A small gearmotor frees the elbow lock of an arm prosthesis by lifting a sprung pawl, half a turn for each change. A hand lever outside does the same when the power fails. This part joins motor, pawl and lever. 120 a year; greased, behind dust covers.

Distances run along the motor's axis from its front face:
- motor tang: 3 mm wide, 1.56 mm thick, 2.8 mm long; 0.12 N m at stall;
- pawl: from 2.5 to 9.3 mm; its flat face must move 2.3 mm or more, and presses with about 4 N;
- stop pin: 2 mm diameter, centre 4.38 mm off the axis in a direction parallel to the locked pawl's flat face, from 5.5 mm on; it must stop the part at both ends of the half turn;
- frame wall: from 9.5 to 15.5 mm, with a 4 mm bore;
- lever hub: from 24.5 to 29.5 mm, 4 mm bore, with an M2.5 set screw at its middle.

An eccentric moves a flat face by twice its throw. A 1.4 mm throw gives 2.8 mm, half a millimetre more than the pawl needs, and the spring's 4 N asks only 4 x 1.4 = 6 N mm of the motor.

The stop pin then sets the eccentric's size. To touch the pin at both ends of a half turn, its radius plus the pin's 1 mm must equal √(4.38² + 1.4²) = 4.6 mm, so the eccentric is 7.2 mm across. The part needs no stop lug.

The eccentric is 9.1 mm long and shut in between motor and wall. A 1.6 mm slot, 2.6 mm deep, takes the motor's tang. The tang is 2.8 mm long and meets the slot's floor before the eccentric meets the motor's face, so the play along the axis is 9.5 - 2.8 - (9.1 - 2.6) = 0.2 mm.

The shaft is 3.96 mm and runs straight in the wall's bore, then on through the lever. A flat on the throw's side takes the set screw, so the lever always shows the same state.

I use C360 brass: it runs well in the frame and cuts easily. The shaft is turned; eccentric, slot and flat are milled.

The part in OpenSCAD (millimetres):

```openscad
// Lock cam, along z. The motor's front face, from which the brief measures, lies at z = 7.5.

$fn = 96;

CHEEK_IN = 17;
CHEEK_OUT = 23;
CAM_R = 3.6;
CAM_THROW = 1.4;
CAM_JOURNAL = 4;
LEVER_Y = [32, 37];
MOTOR = [10, 30.5];

CAM_FACE = MOTOR[1] - CHEEK_OUT;  // z of the motor's front face
CAM_FLAT = 1.4;                   // the flat's distance from the axis
CAM_BLANK = [
    [0, CAM_FACE + 0.3],
    [CAM_R + CAM_THROW + 0.1, CAM_FACE + 0.3],
    [CAM_R + CAM_THROW + 0.1, CHEEK_IN - 0.1],
    [CAM_JOURNAL / 2 - 0.02, CHEEK_IN - 0.1],
    [CAM_JOURNAL / 2 - 0.02, LEVER_Y[1] - 0.4],
    [1.6, LEVER_Y[1]],
    [0, LEVER_Y[1]]
];

difference() {
    intersection() {
        rotate_extrude() polygon(CAM_BLANK);
        translate([CAM_THROW, 0, 0]) cylinder(r = CAM_R, h = LEVER_Y[1] + 1);
    }

    // screwdriver slot
    translate([-9, -0.8, 0]) cube([18, 1.6, CAM_FACE + 2.9]);

    // lever flat
    translate([CAM_FLAT, -9, LEVER_Y[0] + 0.3]) cube([9 - CAM_FLAT, 18, 40 - LEVER_Y[0] - 0.3]);
}
```
